This shaft turns at up to 2,400 rpm in either direction and drives a plastic nut along a 50 mm stroke. Take the front of its two bearings' inner rings as the datum. The rings have a 6 mm bore and are 12 mm long together, with a 0.5 mm shim ring ahead of them and two M6 x 0.75 lock nuts, 3 mm each, behind. A toothed pulley follows, 14 mm long, with a 5 mm bore, countersunk to 6.2 mm at its front, and two M3 set screws at right angles, 2.3 mm from its rear end. The nut is 18 mm long and works from 3 to 73 mm ahead of the datum. It carries a rod with a 9 mm bore, which slides over the shaft; another part comes within 73.5 mm. Each turn must move the nut 10 mm. The shaft carries 0.12 N m and 53 N of thrust, greased, in dry air. Production is 3,000 a year.

A 10 mm lead on one start would be a very coarse groove, so the thread has four starts at 2.5 mm pitch on 8 mm diameter. That leaves a 6.2 mm core and 0.5 mm all round inside the rod.

The material is stainless 420, turned and threaded soft. Thread and journal are hardened, the journal is ground, and the flanks are polished to Ra 0.2 and nickel plated, because a rough flank would wear the plastic nut.

The thread is 72.5 mm long and ends 73 mm ahead of the datum: it covers the nut's whole path and stays 0.5 mm short of the part in front. Its rear shoulder seats the shim ring. Behind it come the 6 mm journal, the lock nuts' thread and a 5 mm seat with a flat for one set screw. Apart from a thread relief, the diameters step down toward the rear, so shim, bearings, lock nuts and pulley slide on from that end. At 5 mm, 0.12 N m gives only 5 MPa in shear.

The part in build123d (millimetres):

```python
"""Lead screw.

z = 0 is the thread's front end and z runs to the rear; the bearings' inner rings, the brief's datum, begin at z = 73.
The places named _X are counted from the front of the whole product.
"""

import math
from build123d import *

EDGE = 0.3  # broken edges and lead-ins
SCREW_D, ROOT_D, LEAD, STARTS, FLANK = 8, 6.2, 10, 4, 15
PITCH = LEAD / STARTS
SCREW_GROOVE = 1.05
BEARING_X = 99
BEARING_BORE = 6
BEARING_W = 6
PAIR_SHIM_T = 0.1
INNER_X = BEARING_X + PAIR_SHIM_T / 2
SHIM_T = 0.5
THREAD_L = 72.5
LOCK_THREAD_L = 6.8
LOCK_RELIEF = 1.5
SCREW_X = INNER_X - SHIM_T - THREAD_L
LOCK_NUT_X, LOCK_NUT_H = INNER_X + 2 * BEARING_W, 3  # two thin M6 nuts, jammed against each other
LOCK_Z = LOCK_NUT_X - SCREW_X - EDGE  # the lock nuts' thread starts just inside the second bearing
SHAFT_D, FLAT_DEPTH, FLAT_L = 5, 0.5, 6  # the pulley's seat and its flat
SCREW_PULLEY_L = 14
SCREW_PULLEY_X = LOCK_NUT_X + 2 * LOCK_NUT_H
SCREW_L = SCREW_PULLEY_X + SCREW_PULLEY_L - SCREW_X


def tan(degrees):
    return math.tan(math.radians(degrees))


def outline(corners):
    """A face through corners (u, v), or (u, v, radius) where they are rounded."""
    with BuildSketch() as face:
        Polygon(*[c[:2] for c in corners], align=None)
        for u, v, radius in (c for c in corners if len(c) == 3):
            fillet(face.vertices().sort_by_distance((u, v, 0))[0], radius)
    return face.sketch


def turned(profile):
    """The half section (radius, z) of a round piece, ready to revolve about z."""
    return Plane.XZ * outline(profile)


def thread_grooves(bottom_r, open_r, bottom_w, z0, z1, phase):
    """The trapezoidal grooves of all four starts, a turn at a time; one crosses +x at z = phase."""
    open_w = bottom_w + 2 * abs(open_r - bottom_r) * tan(FLANK)
    section = turned([(bottom_r, -bottom_w / 2), (open_r, -open_w / 2), (open_r, open_w / 2), (bottom_r, bottom_w / 2)])
    turn = sweep(section, Helix(LEAD, LEAD, bottom_r), is_frenet=True)
    return [Pos(0, 0, phase + k * PITCH) * turn for k in range(math.floor((z0 - phase) / PITCH) - STARTS, math.ceil((z1 - phase) / PITCH) + 1)]


def screw_profile():
    journal, seat = BEARING_BORE / 2, SHAFT_D / 2
    lock = LOCK_Z + LOCK_THREAD_L
    return [(SCREW_D / 2 - 1, 0), (SCREW_D / 2, 1), (SCREW_D / 2, THREAD_L), (journal, THREAD_L), (journal, LOCK_Z - LOCK_RELIEF), (seat, LOCK_Z - LOCK_RELIEF), (seat, LOCK_Z),
            (journal, LOCK_Z), (journal, lock - 0.5), (seat, lock), (seat, SCREW_L - EDGE), (seat - EDGE, SCREW_L)]


grooves = thread_grooves(ROOT_D / 2, SCREW_D / 2 + 0.2, SCREW_GROOVE, 0, THREAD_L, 0)
with BuildPart() as screw:
    revolve(turned([(0, 0), *screw_profile(), (0, SCREW_L)]), Axis.Z)
    add(grooves, mode=Mode.SUBTRACT, clean=False)
    with Locations((0, SHAFT_D / 2 - FLAT_DEPTH, SCREW_L)):
        Box(SHAFT_D, SHAFT_D, FLAT_L, align=(Align.CENTER, Align.MIN, Align.MAX), mode=Mode.SUBTRACT)

result = screw.part
```
